- Keeps an eye bolt in the middle of a crane hanger. One sits on each side of the eye.
- An M12 bolt runs through hanger, eye and both spacers.
- From the eye's middle plane: the eye's faces are at ±7 mm, the hanger's cheeks, with 13.5 mm holes, at ±32.5 mm.
- The eye is 25 mm in outside diameter.
- The bolt itself carries the hanging load of 1.2 kN. The spacer takes the bolt's tightening force, up to 10 kN.
- Indoors, dusty; taken apart and refitted by rental staff.
- 400 a year, at the lowest cost that does the job.

The gap from eye to cheek is 32.5 − 7 = 25.5 mm, and that is the length. Everything else can come from stock.

Standard 3/8 inch steel pipe measures 17.2 mm outside with a 2.3 mm wall. Its 12.6 mm bore slides over an M12 bolt with 0.6 mm to spare, so nothing has to be drilled or turned. The outside stays well within the 25 mm eye, so the whole end face bears there. At the cheek the 13.5 mm hole leaves 89 mm² of it, and 10 kN on that makes 112 MPa, about half the yield of S235.

The piece is sawn to length, tumbled to take off the burrs, and zinc-plated.

CAD program (build123d, mm):

```python
"""Clamp spacer. z runs along the bolt, from the eye's face (7 mm from the eye's middle plane) to the cheek."""

from build123d import *

CUT = Mode.SUBTRACT
TRACK_W = 65
BRIDGE_EYE = (12, 25, 14, 65)
SPACER_D, SPACER_WALL, SPACER_L = 17.2, 2.3, (TRACK_W - BRIDGE_EYE[2]) / 2
outside = SPACER_D
bore = SPACER_D - 2 * SPACER_WALL
height = SPACER_L
holes = ()
hole = 0

with BuildPart() as part:
    with BuildSketch():
        Circle(outside / 2)
        if bore:
            Circle(bore / 2, mode=CUT)
        if holes:
            with Locations(*holes):
                Circle(hole / 2, mode=CUT)
    extrude(amount=height)

result = part.part
```
